Please design the tail end of a survey drone's pod. It closes the tank bay and carries the engine. Datum: x to the right from the centre line, y forward, z from the floor.

- It meets the pod's shell at y -185 (268 wide, z 277 to 496) and ends at y -313.
- Six M4 screws at y -196 enter lugs whose faces lie 4 below the outer surface, at about (±130, 444), (±130, 356) and (±103, 299).
- A 6 mm plywood firewall lies inside the rear wall. Four M5 engine mounts pass through both on a 64 square about z 392. The firewall's seven other holes go through too: 16.2 wide at x, z (98, 425), (-96, 385) and (-58, 345), and 4.5 wide at (-34.5, 325), (20.5, 325), (72, 331) and (72, 413).
- The fuel filler at y -238 has a 66 flange with its underside at z 489, a 45 neck and a sponge gasket 4 thick, squeezed to 3.
- Vent plugs of 24, with 28 rims, sit at y -264, z 385.
- Leg rails 10 thick come through the floor at x ±66, from y -245 forward.
- Outboard of x ±101 the wing's trailing edge reaches back to y -243, down to z 475.

Engine and propeller weigh 2 kg, about 90 behind the wall, and see 3 g. Expect petrol and rain. 60 a year.

The cowl has to join a curved pod, a flat engine wall and 22 openings. At 60 a year I print it in PA12 from powder, which needs no tool, and paint it.

The sides are 1.6 thick and the rear wall 2. The engine's 60 N at 3 g makes about 5.4 N m at that wall; the bonded firewall spreads it, so the nylon can stay thin.

The wall thickens only where something bears on it. At each screw it is 3.9 thick, with a seat sunk 0.9 for the head. The filler stands in a recess of 68 on a floor 2.5 thick, with a hole of 48 round the neck, so the flange lies nearly flush and its gasket has a flat seat. The vents sit in counterbores 1.5 deep.

Slots 13 wide clear the leg rails. The upper front corners are cut away outboard of x 100.3 and above z 472.5, which leaves about 2.4 under the wing.

The part in build123d (millimetres):

```python
"""Cowl. The sizes below count z from the floor; the finished part's z = 0 lies 400 above it."""

import math
from bisect import bisect
from build123d import *

WING_Z = 480  # chord plane
POD_Z = 400  # the pod's widest line
ENGINE_Z = 392
SIDES = (-1, 1)  # left, right
BOND = 0.1  # gap between the wall and the screws' lugs
FIT = 0.2  # on a vent plug or cable bush in its hole
CLEAR = {3: 3.4, 4: 4.5, 5: 5.5, 6: 6.6}  # ISO 273, medium
ROOT_EDGES = (93, -242)
NOTCH_X = 101  # the cowl's shoulders stand in the trailing edge
LINK = 62
POD_WALL = 1.6
POD_DRAFT = 3  # both halves lean in from the widest line
REAR_Y = -313
COWL_Y = -185
CONE_Y = 740
NOSE_Y = 802
POD_ROWS = [(REAR_Y, 114, 307, 481, 3.2, 3.3), (-250, 125, 291, 492, 4.3, 3.4), (COWL_Y, 134, 277, 496, 5, 3.5), (-60, 143, 260, 502, 3.5, 3.6), (95, 146, 254, 511, 2.5, 3.6),
            (220, 146, 254, 529, 2.5, 3.6), (400, 142, 257, 550, 2.6, 3.6), (540, 127, 267, 540, 2.5, 3.5), (660, 101, 288, 502, 2.3, 3.3), (CONE_Y, 68, 323, 463, 2.2, 2.7),
            (783, 37, 358, 434, 2, 2.1), (NOSE_Y, 9, 391, 409, 2, 2)]
COWL_WALL, COWL_SCREW_Y, COWL_SCREW_ANGLES = 2, -196, (25, -20, -46)
COWL_SPOT = 0.9
COWL_BOSS = 4
COWL_LUG = (14, 11)
FILLER_Y = -238
FILLER_D = 66
FILLER_Z = 492
GASKET_T = 3  # sponge 4 thick under the filler
VENT_Y, VENT_Z, VENT_D = -264, 385, 28
LEG_Y = (365, -215)
LEG_W = (50, 60)
KEEL_X = (35, 66)
KEEL_T = 10
TANK_Z = 310
NECK_D = 45
IGNITION_AT = (72, 372)
IGNITION_HOLES = 82
GROMMET_AT = ((98, 425), (-96, 385), (-58, 345))
GROMMET_D = 16
MOUNT_SQUARE = 64
THROTTLE_AT = (12.5, -332, 399)
CUT = Mode.SUBTRACT
Y = Vector(0, 1, 0)
Z = Vector(0, 0, 1)


def block(xs, ys, zs, mode=Mode.ADD):
    """A box between two x, two y and two z."""
    add(brick(xs, ys, zs), mode=mode)


def brick(xs, ys, zs):
    return Solid.make_box(*(abs(b - a) for a, b in (xs, ys, zs)), Plane((min(xs), min(ys), min(zs))))


def peg(d, start, way, length):
    return Solid.make_cylinder(d / 2, length, Plane(Vector(start), z_dir=Vector(way)))


def bore(d, start, way, length):
    add(peg(d, start, way, length), mode=CUT)


def corners(width, length):
    return [(i * width / 2, j * length / 2) for i in SIDES for j in SIDES]


def sin(a):
    return math.sin(math.radians(a))


def cos(a):
    return math.cos(math.radians(a))


def steps(a, b, count):
    return [a + (b - a) * k / count for k in range(count + 1)]


def curve(points, ways=None):
    return Edge.make_spline([Vector(p) for p in points], ways, parameters=list(range(len(points))), scale=False)


def blend(rows, at):
    """The row at any station, on curves that pass through the given rows and never overshoot them."""
    k = min(max(bisect([r[0] for r in rows], at) - 1, 0), len(rows) - 2)
    rate = lambda j, i: (rows[j + 1][i] - rows[j][i]) / (rows[j + 1][0] - rows[j][0])

    def slope(j, i):
        p, q = rate(max(j - 1, 0), i), rate(min(j, len(rows) - 2), i)
        return 2 * p * q / (p + q) if p * q > 0 else 0

    h = rows[k + 1][0] - rows[k][0]
    t = (at - rows[k][0]) / h
    return [(1 + 2 * t) * (1 - t) ** 2 * rows[k][i] + t * (1 - t) ** 2 * h * slope(k, i) + t * t * (3 - 2 * t) * rows[k + 1][i] + t * t * (t - 1) * h * slope(k + 1, i)
            for i in range(1, len(rows[0]))]


def hull_point(rows, mid, y, angle, inset=0.0, draft=POD_DRAFT):
    """The point at that angle round the section, so far inside the surface."""
    def at(y, angle):
        half, bottom, top, above, below = blend(rows, y)
        n, high = (above, top - mid) if sin(angle) >= 0 else (below, mid - bottom)
        r = (abs(cos(angle)) ** n + abs(sin(angle)) ** n) ** (-1 / n)
        z = high * r * sin(angle)
        return Vector((half - abs(z) * sin(draft)) * r * cos(angle), y, mid + z)

    point = at(y, angle)
    if not inset:
        return point
    normal = (at(y + 0.5, angle) - at(y - 0.5, angle)).cross(at(y, angle + 0.01) - at(y, angle - 0.01)).normalized()
    across = Vector(normal.X, 0, normal.Z)
    return point - across * (inset / across.dot(across))


def hull_edge(rows, mid, y, side, inset, lift=0.0, draft=POD_DRAFT):
    """The upper (1) or lower (-1) half of a section, from +x to -x."""
    row = [hull_point(rows, mid, y, side * angle, inset, draft) for angle in steps(0, 180, 24)]
    for k in (0, -1):
        row[k] = Vector(row[k].X, y, mid + side * lift)
    rise = row[1].Z - row[0].Z
    lean = -abs(rise) * sin(draft)
    return curve(row, [Vector(lean, 0, rise), Vector(lean, 0, -rise)])


def hull(rows, mid, stations, inset=0.0, draft=POD_DRAFT):
    return Solid.make_loft([Wire([hull_edge(rows, mid, y, side, inset, 0, draft) for side in SIDES]) for y in stations])


def pod_point(y, angle, inset=0.0):
    return hull_point(POD_ROWS, POD_Z, y, angle, inset)


def pod_body(y0, y1, inset=0.0, count=8):
    return hull(POD_ROWS, POD_Z, steps(y0, y1, count), inset)


def pod_side(y, z):
    """The tangent plane on the pod's right side: z points out, x up."""
    angle = min(steps(-30, 30, 240), key=lambda a: abs(pod_point(y, a).Z - z))
    up = pod_point(y, angle + 3) - pod_point(y, angle - 3)
    return Plane(pod_point(y, angle), x_dir=up, z_dir=(pod_point(y + 5, angle) - pod_point(y - 5, angle)).cross(up))


def flip(v, side):
    v = Vector(v)
    return Vector(side * v.X, v.Y, v.Z)


def way_in(frame, v, side=1):
    return flip(frame.from_local_coords(Vector(v)) - frame.origin, side)


def point_in(frame, p, side=1):
    return flip(frame.from_local_coords(Vector(p)), side)


def rounded(xs, ys, radius):
    """A flat face between two x and two y, with round corners."""
    face = Face(Wire.make_polygon([(xs[0], ys[0]), (xs[1], ys[0]), (xs[1], ys[1]), (xs[0], ys[1])] if (xs[1] - xs[0]) * (ys[1] - ys[0]) > 0 else [(xs[0], ys[0]), (xs[0], ys[1]), (xs[1], ys[1]), (xs[1], ys[0])]))
    return face.fillet_2d(radius, face.vertices()) if radius else face


def about(centre, size):
    return centre - size / 2, centre + size / 2


DOWN = Location((0, 0, -POD_Z))
COWL_SCREWS = [Plane(pod_point(COWL_SCREW_Y, a), x_dir=Y, z_dir=Y.cross(pod_point(COWL_SCREW_Y, a + 1) - pod_point(COWL_SCREW_Y, a - 1))) for a in COWL_SCREW_ANGLES]
MOUNT_HOLES = [(x, ENGINE_Z + z) for x, z in corners(MOUNT_SQUARE, MOUNT_SQUARE)]
FIREWALL_Y = REAR_Y + COWL_WALL
BRACKET_SCREWS = [(THROTTLE_AT[0] - 47, THROTTLE_AT[2] - LINK - 12), (THROTTLE_AT[0] + 8, THROTTLE_AT[2] - LINK - 12)]
WALL_SCREWS = BRACKET_SCREWS + [(IGNITION_AT[0], z) for z in about(IGNITION_AT[1], IGNITION_HOLES)]


def keel_openings(k, reach=0):
    """Where the feet of a pair of rails stand through the shell."""
    aft, fore = about(LEG_Y[k], LEG_W[k] + 2)
    return [rounded(about(s * KEEL_X[k], KEEL_T + 3), (aft - 1, fore + 1 + reach), 3.5) for s in SIDES]


def firewall_holes():
    return [(CLEAR[5], p) for p in MOUNT_HOLES] + [(GROMMET_D + FIT, p) for p in GROMMET_AT] + [(CLEAR[4], p) for p in WALL_SCREWS]


at = lambda x, y, z: Location((x, y, z))

vent, floor = pod_side(VENT_Y, VENT_Z), FILLER_Z - 3 - GASKET_T
screws = [(seat, s) for seat in COWL_SCREWS for s in SIDES]
with BuildPart() as room:
    add(pod_body(FIREWALL_Y, COWL_Y + 1, POD_WALL, 6))
    for seat, s in screws:
        bore(COWL_LUG[0], point_in(seat, (0, 0, BOND - COWL_BOSS), s), way_in(seat, Z, s), 10)
    bore(FILLER_D + 7, (0, FILLER_Y, floor - 2.5), Z, 30)
    for s in SIDES:
        bore(VENT_D + 6, point_in(vent, (0, 0, -5), s), way_in(vent, Z, s), 10)
with BuildPart() as cowl:
    add(pod_body(REAR_Y + 3, COWL_Y, 0, 6))
    add(Solid.make_loft([Wire([hull_edge(POD_ROWS, POD_Z, y, side, inset) for side in SIDES]) for y, inset in ((REAR_Y, 1.5), (REAR_Y + 3, 0))]))
    add(room.part, mode=CUT)
    for seat, s in screws:
        for d, depth in ((CLEAR[4], COWL_BOSS), (8.4, COWL_SPOT)):
            bore(d, point_in(seat, (0, 0, -depth), s), way_in(seat, Z, s), 10)
    extrude(keel_openings(1, 10), TANK_Z, mode=CUT)
    bore(FILLER_D + 2, (0, FILLER_Y, floor), Z, 20)
    bore(NECK_D + 3, (0, FILLER_Y, floor - 5), Z, 20)
    for s in SIDES:
        bore(VENT_D - 4 + FIT, point_in(vent, (0, 0, -8), s), way_in(vent, Z, s), 12)
        bore(VENT_D + 0.6, point_in(vent, (0, 0, -1.5), s), way_in(vent, Z, s), 6)
        block((s * (NOTCH_X - 0.7), s * 200), (ROOT_EDGES[1] - 2, COWL_Y + 1), (WING_Z - 7.5, 600), CUT)  # under the wing's trailing edge
    for d, (x, z) in firewall_holes():
        bore(d, (x, REAR_Y, z), Y, COWL_WALL + 0.5)
with BuildPart() as part:
    add(cowl.part.moved(DOWN))

result = part.part
```
